Cross beam of an XY machine. x runs right from the frame's middle, seen on the beam's front; z runs up from its underside.

- Front: 9 mm rail, 415 long, centred x -12, z 25, M3 at 20 pitch. Screw supports at x -254.5, -227, 203, each with M4 18 apart and 3 mm dowels 32 apart, vertically about z 25. Nut housing: M4 at x 230, 246, z 8; its 24 mm nut is centred x 238, z -10.
- Back: saddles 42 wide at x -300, 278, M5 24 apart, z 23. Switches at x -256, 232, z 34, M3 20 apart. Socket x -243, z 4, M3 22 apart. M5 trip screw x 247, z 16.75; M5 earth x -273, z 17.5. Cable chains at x -190, 8, z 14, M3 16 apart. Two 1.4 mm leads run across.

Moving parts pass at z 47 and 14 behind the front. Carriage: 1.4 kg, 1.6 m/s² front to back, up to 477 from the driven right saddle. 50 a year.

A flat bar of 6061-T6 on edge, 620 x 45 x 10 mm, gives every neighbour a face to sit on and stays clear of the moving parts. Held at the right saddle, it has a sideways stiffness of 3 x 69,000 x 3750/477³ = 7 N/mm. The carriage's 1.4 x 1.6 = 2.2 N bends it 0.3 mm, the price of a light bar.

The rail lies in a bed 1 mm deep and 9.5 mm wide, pushed against its lower flank, which makes it straight. Dowel holes for the three supports are reamed in the same face, so the screw lines up with the rail.

Screws for the supports and the nut housing come from behind, with sunk heads. A 13 mm radius in the underside clears the nut by 1 mm. The leads lie in a groove 4 mm wide and 3 mm deep in the back.

The part in CadQuery (millimetres):

```python
"""Rear beam, the mirror image of the front one. Heights in the constants count from the frame's top, BEAM_Z below the beam's underside; the finished part has its underside at z = 0."""

import cadquery as cq

PITCH = {3: 0.5, 4: 0.7, 5: 0.8}
CLEARANCE = {3: 3.4, 4: 4.5, 5: 5.5}
COUNTERBORE = {3: 6, 4: 8, 5: 10}
HEAD_SINK = {3: 3, 4: 4.4, 5: 5.2}
DOWEL_L, DOWEL_TIGHT, DOWEL_PILOT = 8, 2.98, 2.8  # ISO 2338: half is pressed into one piece, half slips into the other
DOWEL_DEPTH = DOWEL_L / 2 + 0.5
FRAME_L = 620
PROFILE = 20
LEG_X = (FRAME_L - PROFILE) / 2
IDLE_X, RAIL_X = -LEG_X, 278
RAIL_W = 9
RAIL_PITCH = 20
X_RAIL_HOLES = 21
BEAM_T, BEAM_H, BEAM_Z = 10, 45, 35
BEAM_TOP = BEAM_Z + BEAM_H
BEAM_CORNER = 0.5  # broken, like its edges
SADDLE_W = 42
UPRIGHT_HOLES, UPRIGHT_HOLE_Z = 24, 58
BEAM_X0, BEAM_X1 = IDLE_X - SADDLE_W / 2, RAIL_X + SADDLE_W / 2
RAIL_BED, RAIL_BED_W, RAIL_BED_L = 1, 9.5, 428  # a groove in the beam's face; the X rail lies against its lower flank
NUT_RELIEF_R = 13  # the beam's underside clears the Y ball nut
CHAIN_HOLES, CHAIN_X, CHAIN_Z, CHAIN_THREAD = 16, (-190, 8), 49, 6  # pairs of M3 on beam and carriage for the installer's cable chains or clamps
CABLE_WAY_W, CABLE_WAY_DEPTH, CABLE_WAY_Z, CABLE_WAY_X = 4, 3, 40, (-215, 205)
BLOCK_AT = 30
BLOCK_T = 10
SPAN_AT = BLOCK_AT + BLOCK_T
Y_SCREW_X, Y_SCREW_Z = 238, 25
Y_HOUSING_SCREWS, Y_HOUSING_SCREW_Z = 16, 43
POST_H = 43
X_SCREW_Z = 60
X_MOTOR_X = -262
X_SPAN = 420
X_MIDDLE = X_MOTOR_X + SPAN_AT + X_SPAN / 2
X_MOUNT_T = 15
X_FIXINGS, X_DOWELS = 18, 32  # two screws and two dowels put mount and blocks in line with the rail
X_SEATS = [X_MOTOR_X + X_MOUNT_T / 2, *[X_MIDDLE + e * (X_SPAN + BLOCK_T) / 2 for e in (-1, 1)]]  # middles of the mount and the two blocks
LEVER_SWITCH_T = 17.5
TRIP_X = RAIL_X - 31
TRIP_Z = POST_H + LEVER_SWITCH_T / 2
PLUNGER_SWITCH_H = 22
PLUNGER_SWITCH_HOLES = 20
PLUNGER_SWITCH_X, PLUNGER_SWITCH_Z = 244, BEAM_TOP - PLUNGER_SWITCH_H / 2
BEAM_EARTH_X = -273
BEAM_EARTH_Z = 52.5
BEAM_SOCKET_X = -243
BEAM_SOCKET_Z = 39
EAR_HOLES = 22
ENDS = (-1, 1)


def rail_holes(count):
    return [(k - (count - 1) / 2) * RAIL_PITCH for k in range(count)]


def rail_screws(count):
    """Both end holes of a rail take a screw, and every second hole between them."""
    first, *others = rail_holes(count)
    return [first, *others[count % 2::2]]


SEAT_SCREWS, SEAT_DOWELS = ([(x, X_SCREW_Z + e * apart / 2) for x in X_SEATS for e in ENDS] for apart in (X_FIXINGS, X_DOWELS))
HOUSING_SCREWS = [(Y_SCREW_X + e * Y_HOUSING_SCREWS / 2, Y_HOUSING_SCREW_Z) for e in ENDS]
UPRIGHT_SCREWS = [(x + e * UPRIGHT_HOLES / 2, UPRIGHT_HOLE_Z) for x in (IDLE_X, RAIL_X) for e in ENDS]
SWITCH_SCREWS = [(X_MIDDLE + e * PLUNGER_SWITCH_X + k * PLUNGER_SWITCH_HOLES / 2, PLUNGER_SWITCH_Z) for e in ENDS for k in ENDS]
X_RAIL_SCREWS = [(X_MIDDLE + x, X_SCREW_Z) for x in rail_screws(X_RAIL_HOLES)]
SOCKET_SCREWS = [(BEAM_SOCKET_X + e * EAR_HOLES / 2, BEAM_SOCKET_Z) for e in ENDS]
CHAIN_SCREWS = [(x + e * CHAIN_HOLES / 2, CHAIN_Z) for x in CHAIN_X for e in ENDS]
RAIL_BED_Z = X_SCREW_Z + (RAIL_BED_W - RAIL_W) / 2

# Both planes look along -Y and count heights from the frame's top:
# cuts into the rail's face run negative, cuts into the back positive.
rail_face = cq.Workplane("XZ", origin=(0, 0, -BEAM_Z))
back = cq.Workplane("XZ", origin=(0, BEAM_T, -BEAM_Z))


def drill(plane, spots, d, depth):
    return plane.pushPoints(spots).circle(d / 2).extrude(depth)


beam = (
    cq.Workplane("XY")
    .box(BEAM_X1 - BEAM_X0, BEAM_T, BEAM_H, centered=False)
    .translate((BEAM_X0, 0, 0))
    .edges("|Y")
    .chamfer(BEAM_CORNER)
    .cut(drill(back, [(Y_SCREW_X, Y_SCREW_Z)], 2 * NUT_RELIEF_R, BEAM_T))
)

# rail bed and cable way
beam = beam.cut(
    rail_face.pushPoints([(X_MIDDLE, RAIL_BED_Z)])
    .slot2D(RAIL_BED_L, RAIL_BED_W)
    .extrude(-RAIL_BED)
).cut(
    back.pushPoints([(sum(CABLE_WAY_X) / 2, CABLE_WAY_Z)])
    .slot2D(CABLE_WAY_X[1] - CABLE_WAY_X[0] + CABLE_WAY_W, CABLE_WAY_W)
    .extrude(CABLE_WAY_DEPTH)
)

# counterbored M4 screws
beam = beam.cut(drill(back, SEAT_SCREWS + HOUSING_SCREWS, CLEARANCE[4], BEAM_T))
beam = beam.cut(drill(back, SEAT_SCREWS + HOUSING_SCREWS, COUNTERBORE[4], HEAD_SINK[4]))

# through holes
beam = beam.cut(drill(back, X_RAIL_SCREWS + SWITCH_SCREWS + SOCKET_SCREWS, 3, BEAM_T))
beam = beam.cut(drill(back, UPRIGHT_SCREWS + [(BEAM_EARTH_X, BEAM_EARTH_Z), (TRIP_X, TRIP_Z)], 5, BEAM_T))

# Blind threads; the core hole runs three pitches deeper.
beam = beam.cut(drill(back, CHAIN_SCREWS, 3, CHAIN_THREAD))
beam = beam.cut(drill(back, CHAIN_SCREWS, 3 - PITCH[3], CHAIN_THREAD + 3 * PITCH[3]))

# Reamed for half a dowel; the pilot hole runs deeper.
beam = beam.cut(drill(rail_face, SEAT_DOWELS, DOWEL_TIGHT, -DOWEL_DEPTH))
beam = beam.cut(drill(rail_face, SEAT_DOWELS, DOWEL_PILOT, -(DOWEL_DEPTH + 1)))

result = beam
```
